Trainees clip ECG leads to the chest of our manikin, and this is the contact they clip to. Each manikin has four, so 800 a year.

The lead's clip is a standard 4 mm snap. Behind the contact lies a brass socket with an M5 thread. Its first 2 mm are bored clear to 5.5 mm, and another screw comes from behind to 11.3 mm below its outer face. That face is 16 mm across and flush with a soft skin, whose hole is 16.2 mm. The contact should also hold down the edge of the skin.

Staff unscrew it by hand, without tools, whenever the skin comes off. It carries a signal of 1 mV, so the joint with the socket must be clean metal on metal. Expect gel, sweat substitute and disinfectant, and clips pulled off at an angle.

Gel and disinfectant rule out plated steel, whose coating the clips would wear through. Stainless 303 needs no coating and turns well, and the whole shape is round, so one turning operation makes it from bar.

The snap is a 4 mm head on a 3.2 mm neck. Below it is a flange of 20 mm diameter. It seats flat on the brass face, which makes the contact, and reaches 1.9 mm over the edge of the skin all round. It is also wide enough for the fingers, but wet with gel they would slip on a smooth rim only 1 mm high. So the rim has a straight knurl of 0.8 mm pitch, rolled in the same turning operation. The 20 mm are measured over its teeth; in its grooves, 0.3 mm deep, the flange still covers 1.6 mm of the skin. The underside is faced after the rolling, so that no burr cuts the skin. Its upper edge is bevelled so that clothes and hands slide over it.

The snap must also let go of a clip. On a square step of 0.4 mm under the head the clip's spring would catch, so the underside is a 45° cone, which spreads the spring as the clip is pulled. It widens from the neck at 3.2 mm above the brass face to the full 4 mm diameter at 3.6 mm.

The M5 shank is 8 mm long, which stays 3.3 mm short of the screw behind. The thread stops 1.5 mm below the flange; that plain part disappears in the socket's clear mouth, so the flange can seat fully.

The model, in CadQuery:

```python
"""ECG stud."""

import cadquery as cq

ECG_STUD = (2, -8), (2.5, -7.5), (2.5, 0), (10, 0), (10, 1), (9, 1.6), (1.6, 1.6), (1.6, 3.2), (2, 3.6), (2, 4.6), (1.4, 5.2)  # takes a 4 mm snap, and lets it go over a cone
KNURL = 78  # grooves round the flange's rim, 0.8 apart

stud = (
    cq.Workplane("XZ")
    .polyline([(0, ECG_STUD[0][1]), *ECG_STUD, (0, ECG_STUD[-1][1])])
    .close()
    .revolve(360, (0, 0), (0, 1))
)

grooves = (
    cq.Workplane("XY")
    .polarArray(10, 180 / KNURL, 360, KNURL)  # half a pitch round, clear of the revolved seam
    .polygon(4, 0.42 * 2**0.5)  # a groove 0.3 deep
    .extrude(2, both=True)
)

result = stud.cut(grooves)
```
